A planting beak is shut by springs and opened by a cable. This cam works the cable's lever.

It turns with a 19 mm hexagon shaft, which also carries the beak's crank. Seen from the machine's left, the shaft turns anticlockwise. The follower is a ball bearing, 28 mm in diameter and 8 mm wide, straight above the shaft; its centre rests 44 mm from the shaft's axis and must rise 10 mm. Neighbours on the shaft leave a gap of 8 mm for the cam.

Count degrees of rotation from the crank's lowest point. The beak stays shut until 0°, is fully open by 55°, stays so for at least 50°, and is shut again by 160°. The follower presses with about 160 N, once a turn, at up to 65 turns a minute. Soil and water reach it. Two a machine, 600 a year.

The resting follower fixes the base circle: 44 − 14 = 30 mm radius. The lobe must then reach 40 mm.

I build the lobe from four arcs of 10 mm radius, centred on the base circle at 75°, 94°, 113° and 132° ahead of the crank, and joined by straight tangents. The follower starts to rise as the crank passes its lowest point and is fully up at 48°. It stays up for 57° and is down again at 153°. Between the arcs the lift dips by only 0.4 mm, which the jaws won't notice.

The cam is cut from 8 mm plate, the full width of both the gap and the follower. That alone would leave no play in the gap, and rolled plate can come 0.3 mm over its size, so the cam might not go in. Its faces are therefore ground to 7.9 mm at most after hardening, which leaves at least 0.1 mm of play. Laser cutting gives the profile and the hexagon in one pass, so their angle can't shift. The hexagon has 0.25 mm of play to slide onto the shaft. But it takes the cam in six positions and with either face out. Only one of these twelve ways is right, the nearest wrong one opens the beak 27° late, and on a plain cam nothing would tell them apart. So a 4 mm hole, 22 mm from the axis on the crank's side, is cut in the same pass. The cam is right when the hole points along the crank and the lobe runs ahead of it. The crank goes on later, and the pieces between hide the hole, so the fitter checks it first: it must stand square to the crank's pin hole in the shaft, on the side to which the crank will point.

The rolling bearing would wear soft steel, so the cam is 16MnCr5, case-hardened.

CAD program (build123d, mm):

```python
"""Jaw cam. Its x axis lies along the crank, and z points to the machine's left, so it turns anticlockwise as drawn. The beak starts to open at the crank's lowest point, and is shut before its highest. The small hole marks the crank's side."""

import math
from build123d import *

ORIGIN = (0, 0)


def sin(degrees):
    return math.sin(math.radians(degrees))


def cos(degrees):
    return math.cos(math.radians(degrees))


def polar(p, r, angle):
    return p[0] + r * cos(angle), p[1] + r * sin(angle)


def slope(p, q):
    return math.degrees(math.atan2(q[1] - p[1], q[0] - p[0]))


CROSS_HEX = 19
CAM_BASE = 30
CAM_LIFT = 10


def region(edges):
    face = Face(Wire(edges))
    return Sketch([face if face.normal_at().Z > 0 else -face])


def rounded_path(points, radius, closed=False):
    """Lines through the points, with an arc at each corner. A point of an outline may carry its own radius."""
    corners = [Vector(*p[:2]) if closed else Vector(*p) for p in points]
    spans, count = [], len(corners)
    for k, c in enumerate(corners):
        r = points[k][2] if closed and len(points[k]) > 2 else radius
        if not r or not closed and k in (0, count - 1):
            spans.append((c, None, c))
            continue
        a, b = (corners[k - 1] - c).normalized(), (corners[(k + 1) % count] - c).normalized()
        half = a.get_angle(b) / 2
        reach = r * cos(half) / sin(half)
        spans.append((c + a * reach, c + (a + b).normalized() * (r / sin(half) - r), c + b * reach))
    edges = []
    for k, (start, middle, end) in enumerate(spans):
        if middle is not None:
            edges.append(Edge.make_three_point_arc(start, middle, end))
        if (closed or k < count - 1) and (spans[(k + 1) % count][0] - end).length > 1e-6:
            edges.append(Edge.make_line(end, spans[(k + 1) % count][0]))
    return edges


def outline(points, radius=0):
    return region(rounded_path(points, radius, closed=True))


def tangents(circles):
    """For each of the circles (centre, radius), taken anticlockwise, the angle at which a taut line leaves it."""
    return [slope(p, q) - math.degrees(math.acos((a - b) / math.dist(p, q))) for (p, a), (q, b) in zip(circles, circles[1:] + circles[:1])]


def hull(circles, grow=0):
    """A negative radius is a roller that presses on the outside."""
    angles, edges = tangents(circles), []
    for k, (p, r) in enumerate(circles):
        q, s = circles[(k + 1) % len(circles)]
        start, sweep_angle = angles[k - 1], (angles[k] - angles[k - 1]) % 360 - 360 * (r < 0)
        edges.append(Edge.make_three_point_arc(*(polar(p, r + grow, start + sweep_angle * f) for f in (0, 0.5, 1))))
        edges.append(Edge.make_line(polar(p, r + grow, angles[k]), polar(q, s + grow, angles[k])))
    return region(edges)


def hexagon_corners(flats, turn=0):
    return [polar(ORIGIN, flats / math.sqrt(3), turn + 60 * k) for k in range(6)]


def hexagon(flats, turn=0):
    return outline(hexagon_corners(flats, turn))


def discs(d, *centres):
    return Sketch([Face(Wire.make_circle(d / 2, Plane((*c, 0)))) for c in centres or [ORIGIN]])


HEX_PLAY = 0.25
CAM_CIRCLES, CAM_T = [(ORIGIN, CAM_BASE), *((polar(ORIGIN, CAM_BASE, a), CAM_LIFT) for a in (75, 94, 113, 132))], 7.9  # from 8 mm plate; ground to 7.9 at most after hardening
MARK, MARK_D = (22, 0), 4  # points along the crank
sketch = hull(CAM_CIRCLES) - hexagon(CROSS_HEX + HEX_PLAY) - discs(MARK_D, MARK)
t = CAM_T

with BuildPart() as part:
    extrude(sketch, amount=t)

result = part.part
```
